- Function: one shaft turns both flippers of a tracked robot, right through its two hollow drive hubs.
- Datum: the robot's middle plane; both ends are alike.
- Drive: a clutch hub with a 25 mm bore, from −31 to +44, with an 8 × 7 × 70 mm key. It slips at 190 N m.
- Bearings, 25 mm bore: at −86 to −79, 80 to 87 and ±203 to 210. Two 25 mm seals run at ±47 to 54, and an encoder ring sits at 67 to 77.
- Flipper hubs: from ±211.6 to 245, driven without play worth noticing; one flipper may take the whole torque.
- Outer wheels: two 20 mm bore bearings each, between ±246 and 274. A cap outside them clamps the stack.
- Everything is fitted from the ends.
- 20 a year, exposed to mud at the ends.

Everything slides on from the ends, so the shaft has no collar. It is 25 mm in diameter through the middle, ground 0.02 mm under size so that bearings and hubs push on by hand.

From 211.6 to 244.5 mm it is milled to a 21 mm square. The square drives the flipper hub, and the step where it begins is the hub's stop. Beyond it, 20 mm journals carry the outer wheels. An M8 thread in each end pulls cap, bearings and hub against that step.

The square is the critical section. With all 190 N m on one flipper, 190,000 / (0.208 × 21³) gives about 100 MPa in torsion. I choose 42CrMo4, bought already tempered to 30 HRC, so no hardening follows machining and the 547 mm shaft stays straight.

It is turned from 30 mm bar, which leaves 2.5 mm a side to take off. Inch bar would leave 0.2 mm, too little to clear the bar's skin and its bow over this length. The keyway is 4 mm deep and centred at +6.5, under the middle of the clutch hub.

CAD program (FreeCAD, mm):

```python
"""Flipper shaft. Stations are distances from the robot's middle plane; z runs along the shaft from its end at station -273.5, so that plane lies at z = 273.5."""

import FreeCAD as App
import Part
from FreeCAD import Vector

EDGE = 0.5  # lead-in chamfer of turned pieces
PUSH = 0.02  # taken off a shaft that bearings and hubs are pushed onto by hand
PITCHES = {3: 0.5, 4: 0.7, 5: 0.8, 6: 1, 8: 1.25}

BELT_W = 70
RIB_W = 13
GROOVE_W = RIB_W + 1
FLIPPER_IN = 204
FLIPPER_OUT = FLIPPER_IN + BELT_W
SHAFT_BEARING = (25, 37, 7)
SLIM_BEARING = (20, 32, 7)
SHIM_T, END_SHIM_T = 1, 1.5  # as drawn; those of the main axle are chosen in steps of 0.1 to suit the hull as built
HUB_END = 210
HALF_W = (BELT_W - GROOVE_W) / 2
OUTER_IN = FLIPPER_OUT - HALF_W

SHAFT_STEP, FLIPPER_HUB_END = HUB_END + END_SHIM_T + 0.1, OUTER_IN - SHIM_T  # a shim takes up the hull's tolerance, and leaves 0.1 of end play a side
FLIPPER_SQUARE = 21
SQUARE_END = FLIPPER_HUB_END - 0.5
SHAFT_END = FLIPPER_OUT - 0.5
CLUTCH_KEY = (8, 7, 70, 4)
CLUTCH_START = -31
CLUTCH_END = 44
CLUTCH_KEY_X = (CLUTCH_START + CLUTCH_END) / 2


def revolved(points):
    """A half section (radius, z) revolved about z."""
    corners = [Vector(r, 0, z) for r, z in points]
    half = Part.Face(Part.makePolygon(corners + corners[:1]))
    return half.revolve(Vector(0, 0, 0), Vector(0, 0, 1), 360)


def tapped(z, way, screw, depth):
    """What a blind thread on the axis takes away, from its mouth at z up (way 1) or down (way -1); it has its tap drill and the drill's point below it."""
    r = screw / 2
    core, deep = (screw - PITCHES[screw]) / 2, depth + 3 * PITCHES[screw]
    points = [(0, 0), (r, 0), (r, depth), (core, depth), (core, deep), (0, deep + 0.6 * core)]
    return revolved([(x, z + way * down) for x, down in points])


def key_seat(key, d, z):
    """The room a key takes in a shaft along z, from the key's underside outwards."""
    x, r, half = d / 2 - key[3], key[0] / 2, (key[2] - key[0]) / 2
    a, b = Vector(x, -r, z - half), Vector(x, -r, z + half)
    c, e = Vector(x, r, z + half), Vector(x, r, z - half)
    outline = Part.Wire([
        Part.LineSegment(a, b).toShape(),
        Part.Arc(b, Vector(x, 0, z + half + r), c).toShape(),
        Part.LineSegment(c, e).toShape(),
        Part.Arc(e, Vector(x, 0, z - half - r), a).toShape(),
    ])
    return Part.Face(outline).extrude(Vector(key[1], 0, 0))


length = 2 * SHAFT_END
slim_r = (SLIM_BEARING[0] - PUSH) / 2
shaft_r = (SHAFT_BEARING[0] - PUSH) / 2
low, high = SHAFT_END - SQUARE_END, SHAFT_END + SQUARE_END

shaft = revolved([
    (0, 0),
    (slim_r - EDGE, 0),
    (slim_r, EDGE),
    (slim_r, low),
    (shaft_r - EDGE, low),
    (shaft_r, low + EDGE),
    (shaft_r, high - EDGE),
    (shaft_r - EDGE, high),
    (slim_r, high),
    (slim_r, length - EDGE),
    (slim_r - EDGE, length),
    (0, length),
])

# squares for the flipper hubs
side = FLIPPER_SQUARE - PUSH
square_l = SHAFT_END - SHAFT_STEP
for z in (0, SHAFT_END + SHAFT_STEP):
    around = Part.makeCylinder(SHAFT_BEARING[0], square_l, Vector(0, 0, z))
    square = Part.makeBox(side, side, square_l, Vector(-side / 2, -side / 2, z))
    shaft = shaft.cut(around.cut(square))

shaft = shaft.cut(key_seat(CLUTCH_KEY, SHAFT_BEARING[0], SHAFT_END + CLUTCH_KEY_X))

# end threads
shaft = shaft.cut(tapped(0, 1, 8, 19))
shaft = shaft.cut(tapped(length, -1, 8, 19))

result = shaft
Part.show(result)
```
